The forearm's roll axis is driven by a toothed belt onto a hollow reducer shaft. Design the pulley on that shaft. It must turn at the speed of the motor's pulley, which has 24 teeth of HTD 5M.

All distances are from the reducer's back face. The shaft ends 5 mm out; it is 30 mm outside and 20 mm inside, with four M3 threads in its end on a 25 mm circle. A cable liner, 18 mm outside, passes through and turns slowly with the forearm. The 9 mm belt runs from 4.9 to 13.9 mm. The motor's pulley has a flange only on the side away from the reducer. A spacer leaves a 45 mm bore round the pulley, and the motor plate closes the space at 20.5 mm.

Peak torque is 0.96 N m, at up to 3,330 rpm. Quantity: 400 a year.

Equal speed means 24 teeth. I turn the body from 6061-T6 and mill the tooth gaps.

A recess 30 mm across and 3 mm deep centres the pulley on the shaft's end. Four M3 screws hold it from the open side, so there is no key or clamping hub in the way of the 20 mm bore. The belt pulls only 0.96 / 0.0191 = 50 N.

The screws just fit. Their holes leave about 2 mm to the tooth roots and 0.8 mm to the bore. The heads overhang the bore by 0.25 mm and still clear the liner by 0.75 mm.

The pulley is 14 mm long and starts 2 mm off the reducer, so the heads end 1.5 mm short of the motor plate. It has one flange, 42 mm across, on the reducer's side. The motor pulley's flange guards the belt's other edge.

CAD program (CadQuery, mm):

```python
"""Hollow pulley 24T. z = 0 is its flanged end, 2 mm out from the reducer's back face; +z points away from the reducer."""

import math
import cadquery as cq

CLEARANCE = 3.4  # M3, ISO 273, medium
BELT_PITCH = 5
PITCH_LINE = 0.57
GROOVE_DEPTH, GROOVE_ROOT, GROOVE_TIP, GROOVE_MOUTH = 2.2, 1.6, 0.48, 4.2  # depth, radii at root and tips, width across the tips' roundings
PULLEY_LENGTH = 14
PULLEY_FLANGE = 2.5
PULLEY_RECESS = 3
CHAMFER = 0.3

shaft = 30
bore = 20
teeth = 24


def polar(radius, degrees):
    return radius * math.cos(math.radians(degrees)), radius * math.sin(math.radians(degrees))


def tip_radius(teeth):
    return teeth * BELT_PITCH / math.tau - PITCH_LINE


def groove(teeth):
    """The points of the HTD 5M groove on +x, anticlockwise: rounded tip, flank, round root, flank, rounded tip."""
    tips, root = tip_radius(teeth) - GROOVE_TIP, tip_radius(teeth) - GROOVE_DEPTH + GROOVE_ROOT
    v = -GROOVE_MOUTH / 2
    u = math.sqrt(tips**2 - v**2)
    land = -180 / teeth
    # direction of the flank's normal, the flank being tangent to both tip and root
    flank = math.degrees(math.atan2(-v, root - u) - math.acos((GROOVE_TIP + GROOVE_ROOT) / math.hypot(root - u, v)))

    side = []
    for angle in (land, (land + flank) / 2, flank):
        x, y = polar(GROOVE_TIP, angle)
        side.append((u + x, v + y))
    x, y = polar(GROOVE_ROOT, flank)
    side.append((root - x, -y))
    return [*side, (root - GROOVE_ROOT, 0), *[(x, -y) for x, y in reversed(side)]]


def toothed(teeth, plane):
    """The closed HTD 5M outline: round roots, flanks that open outward, rounded tips."""
    points = groove(teeth)
    outline = plane.moveTo(*points[0])
    for k in range(teeth):
        c, s = polar(1, 360 * k / teeth)
        p = [(x * c - y * s, x * s + y * c) for x, y in points]
        if k:
            outline = outline.lineTo(*p[0])
        outline = (
            outline.threePointArc(p[1], p[2])
            .lineTo(*p[3])
            .threePointArc(p[4], p[5])
            .lineTo(*p[6])
            .threePointArc(p[7], p[8])
        )
    return outline.close()


pulley_rim = round(tip_radius(teeth)) + 2

# flange
piece = cq.Workplane("XY").circle(pulley_rim).extrude(PULLEY_FLANGE).edges("%CIRCLE").chamfer(CHAMFER)

# teeth
piece = piece.union(
    toothed(teeth, cq.Workplane("XY", origin=(0, 0, PULLEY_FLANGE))).extrude(PULLEY_LENGTH - PULLEY_FLANGE)
)

# bore, and the recess for the shaft
piece = piece.faces(">Z").workplane(origin=(0, 0, 0)).hole(bore)
piece = piece.cut(cq.Workplane("XY").circle(shaft / 2).extrude(PULLEY_RECESS))
piece = piece.faces("<Z").edges(cq.selectors.RadiusNthSelector(0)).chamfer(CHAMFER)

# screw holes
result = (
    piece.faces(">Z")
    .workplane(origin=(0, 0, 0))
    .polarArray((shaft + bore) / 4, 45, 360, 4)
    .hole(CLEARANCE)
)
```
